An emergency stop station has to be carried beside the handle rail of a lifter, where the operator can slap it. Its box is 68 mm square and has two M4 threads in its underside, 48 mm apart on the centre line that runs across the rail. The rail is 30 mm square steel tube. The box stands 4 mm to the side of it, with its underside level with the rail's. A hard slap puts 500 N on the button at the middle of the box. One is fitted to each of 200 lifters a year.

Since the undersides of box and rail are level, a flat plate below both does the job without a fold. It is laser-cut from 3 mm S235 and welded to the rail.

The plate is 68 mm wide like the box and 94.5 mm long. It supports the box's whole underside, bridges the 4 mm gap and laps 22.5 mm under the rail. That stops 7.5 mm short of the rail's far edge and leaves a ledge for one weld. A second weld must run along the rail's near edge, in the gap, before the box goes on. A slap pulls the plate away from the rail there: held by the far weld alone, it would bend over a lever of 60.5 mm, and 500 N × 60.5 mm on 102 mm³ is 297 MPa, above the steel's yield of 235 MPa.

The slap acts 38 mm from the rail's edge: 500 N × 38 mm = 19 N m on a section modulus of 102 mm³, or 186 MPa. At 2 mm the stress would be 419 MPa, and the plate would bend for good. Two 4.5 mm holes take the box's screws from below. The corners are rounded to 5 mm, because hands pass here.

The model, in CadQuery:

```python
"""Stop plate. Under the stop box, lapped on the rail's underside."""

import cadquery as cq

SIDES = (-1, 1)
CLEAR = {3: 3.4, 4: 4.5, 6: 6.6, 8: 9, 10: 11}
BOX_X = 232
SOCKET_WALL = 4
RAIL_W = 30
RAIL_X = BOX_X + SOCKET_WALL + RAIL_W / 2
STOP_BOX = (68, 68, 48)
STOP_BOX_SCREW = 24
STOP_PLATE_T = 3
STOP_BOX_X = RAIL_X - (RAIL_W + STOP_BOX[0]) / 2 - 4

w, h, _ = STOP_BOX
x_end = RAIL_X + RAIL_W / 4 - STOP_BOX_X

result = (
    cq.Workplane("XY", origin=(-w / 2, 0, 0))
    .box(x_end + w / 2, h, STOP_PLATE_T, centered=(False, True, False))
    .edges("|Z")
    .fillet(5)
    .faces(">Z")
    .workplane(origin=(0, 0, 0))
    .pushPoints([(s * STOP_BOX_SCREW, 0) for s in SIDES])
    .hole(CLEAR[4])
)
```
